In a robot's wrist, this wheel takes the tilt motor's torque from a 24-tooth spur pinion of module 2, at 62 mm centres, and must turn slower by 38 to 24. It sits on a 35.01 mm shaft against a 40 mm shoulder; from there the pinion's teeth span 0 to 20 mm, and at 24 mm comes a fixed wall with a bearing whose inner ring is 39 mm across. A 6 x 6 x 14 key stands 2.5 mm out of the shaft, the torque is 59 Nm, reversing, at up to 2,500 rpm in grease, and 1,500 wheels are needed a year.

Centres, module and ratio give 38 teeth, 80 mm over the tips. At 59 Nm the teeth carry 1.55 kN. Over the full 20 mm width, bending is about 100 MPa, which is mild, but contact pressure is near 770 MPa. Tempered steel would be at its limit there, so the wheel is 16MnCr5, hobbed and case-hardened, with its bore ground afterwards.

The bore of 34.97 mm gives a 0.04 mm press on the shaft, which stops the wheel working loose as the torque reverses. At about 50 MPa in the joint and a friction of 0.1 it holds some 190 Nm, so it takes the drive; the key, in a keyway broached right through, stands by should it slip.

Behind the teeth a 39 mm hub, 3.5 mm long, keeps them 4 mm off the fixed wall. It faces only the bearing's inner ring, with 0.5 mm of play. The keyway, 2.8 mm deep, cuts through the hub's 2 mm wall and leaves it open over 6 mm; that does no harm, as the key ends 19 mm from the shoulder, short of the hub.

The model, in build123d:

```python
"""Tilt wheel. z = 0 is the hub's free end; the face that sits against the shaft's shoulder is at z = 23.5."""

import math
from collections import namedtuple
from functools import cache
from build123d import *

PRESS = 0.04
JOURNAL_GRIP, END_PLAY = 0.01, 0.5  # on a ball bearing's journal, k6; between the hub and the bearing
PRESSURE_ANGLE = math.radians(20)
BACKLASH = 0.12
Key = namedtuple("Key", "width height length depth hub")  # DIN 6885 A; the depths of its ways in shaft and hub
KEY = Key(6, 6, 14, 3.5, 2.8)
SHAFT_D = 20
HUB_LENGTH = 20
HUB_D_SMALL = 34
RING_BOSS_D = 27
END_WASHER = (26, 4)
SPUR_MODULE, PINION_TEETH, WHEEL_TEETH, SPUR_W = 2, 24, 38, 20
A4_WHEEL_X = -426
A5_WHEEL_X = -454
BEARING_PLATE_X = -478
A4_STUB_D = 50
TUBE_SHAFT = (24, 35, 40)
HERE = Location()
CUT = Mode.SUBTRACT


def polar(r, angle):
    return r * math.cos(math.radians(angle)), r * math.sin(math.radians(angle))


def up(z):
    return Pos(0, 0, z)


def spin(angle):
    return Rot(0, 0, angle)


def outline(points):
    """A sketch through corners (x, y) or (x, y, radius)."""
    corners, turns = [Vector(p[0], p[1]) for p in points], []
    for k, here in enumerate(corners):
        if len(points[k]) < 3:
            turns.append([here])
            continue
        a, b = (corners[k - 1] - here).normalized(), (corners[(k + 1) % len(corners)] - here).normalized()
        radius, half = points[k][2], math.radians(a.get_angle(b)) / 2
        turns.append([here + a * (radius / math.tan(half)), here + (a + b).normalized() * (radius / math.sin(half) - radius), here + b * (radius / math.tan(half))])
    edges = []
    for turn, following in zip(turns, turns[1:] + turns[:1]):
        edges += [Edge.make_three_point_arc(*turn)] if len(turn) > 1 else []
        edges.append(Edge.make_line(turn[-1], following[0]))
    return Face(Wire(edges))


def oblong(w, h, r=0):
    return outline([(i * w / 2, j * h / 2, r)[:3 if r else 2] for i, j in ((1, 1), (-1, 1), (-1, -1), (1, -1))])


def disc(d):
    return Face(Wire.make_circle(d / 2))


def pad(sketch, z0, z1, on=HERE, mode=Mode.ADD, taper=0):
    """Extrudes a sketch, or a list of corners, from z0 to z1 of that place."""
    face = outline(sketch) if isinstance(sketch, list) else sketch
    face = face if face.normal_at().Z * (z1 - z0) > 0 else -face
    return extrude(on * up(z0) * face, abs(z1 - z0), taper=taper, mode=mode)


def turned(profile, on=HERE, mode=Mode.ADD, angles=(0, 360)):
    """Revolves corners (r, z) or (r, z, radius) about the z of that place."""
    return revolve(on * spin(angles[0]) * Rot(90, 0, 0) * outline(profile), Axis(on), angles[1] - angles[0], mode=mode)


def stepped(start, outside, inside=(), edge=0.5):
    """The profile of a turned piece from z = start on. Its steps are (diameter, up to z); standing edges are chamfered."""
    def wall(steps, way):
        points = []
        for k, (d, z1) in enumerate(steps):
            z0, r = steps[k - 1][1] if k else start, d / 2
            first, last = [edge and d and not (0 <= n < len(steps) and way * steps[n][0] > way * d) for n in (k - 1, k + 1)]
            points += [(r - way * edge, z0), (r, z0 + edge)] if first else [(r, z0)]
            points += [(r, z1 - edge), (r - way * edge, z1)] if last else [(r, z1)]
        return points

    bore = wall(inside or [(0, outside[-1][1])], -1)
    return [bore[0], *wall(outside, 1), *bore[:0:-1]]


def involute(module, teeth):
    """The outline of a spur gear with a tooth on x."""
    pitch = module * teeth / 2
    base, root, tip, step = pitch * math.cos(PRESSURE_ANGLE), pitch - 1.25 * module, pitch + module, 360 / teeth
    unwound = lambda r: math.sqrt((r / base) ** 2 - 1) - math.acos(base / r) if r > base else 0
    point = lambda r, hand: polar(r, hand * math.degrees((math.pi * module / 2 - BACKLASH) / (2 * pitch) + unwound(pitch) - unwound(r)))
    radii = [root + (tip + 0.01 - root) * k / 8 for k in range(9)]
    tooth = [Edge.make_spline([point(r, -1) for r in radii]), Edge.make_three_point_arc(point(radii[-1], -1), (radii[-1], 0), point(radii[-1], 1)),
             Edge.make_spline([point(r, 1) for r in radii[::-1]]), Edge.make_line(point(root, 1), (spin(step) * Pos(*point(root, -1))).position)]
    return Face(Wire([spin(step * k) * edge for k in range(teeth) for edge in tooth]))


def keyed_bore(d, key, z0, z1):
    """A bore with its keyway toward x, DIN 6885."""
    pad(disc(d), z0, z1, mode=CUT)
    pad(oblong(d / 2 + key.hub, key.width), z0, z1, Pos((d / 2 + key.hub) / 2, 0), CUT)


def cut_teeth(module, teeth, z0, z1):
    pad((disc(module * (teeth + 4)) - involute(module, teeth)).face(), z0, z1, mode=CUT)


def wrist_pinion(front):
    end = front - BEARING_PLATE_X
    return [(RING_BOSS_D, 1), (HUB_D_SMALL + 2, end - SPUR_W), (SPUR_MODULE * (PINION_TEETH + 2), end)], [(SHAFT_D, HUB_LENGTH), (END_WASHER[0] + 1, end)], (end - SPUR_W, end)


def wrist_wheel(bore, hub):
    return [*[(bore + 4, hub)] * bool(hub), (SPUR_MODULE * (WHEEL_TEETH + 2), hub + SPUR_W)], [(bore, hub + SPUR_W)], (hub, hub + SPUR_W)


SPUR_GEARS = {"roll_pinion": (PINION_TEETH, *wrist_pinion(A4_WHEEL_X)), "tilt_pinion": (PINION_TEETH, *wrist_pinion(A5_WHEEL_X)),
              "roll_wheel": (WHEEL_TEETH, *wrist_wheel(A4_STUB_D, 0)), "tilt_wheel": (WHEEL_TEETH, *wrist_wheel(TUBE_SHAFT[1] + JOURNAL_GRIP - PRESS, A5_WHEEL_X - SPUR_W - BEARING_PLATE_X - END_PLAY))}


@cache
def make_spur_gear(name):
    teeth, outside, inside, span = SPUR_GEARS[name]
    with BuildPart() as gear:
        turned(stepped(0, outside, inside))
        keyed_bore(inside[0][0], KEY, 0, inside[0][1])
        cut_teeth(SPUR_MODULE, teeth, *span)
    return gear.part


result = make_spur_gear('tilt_wheel')
```
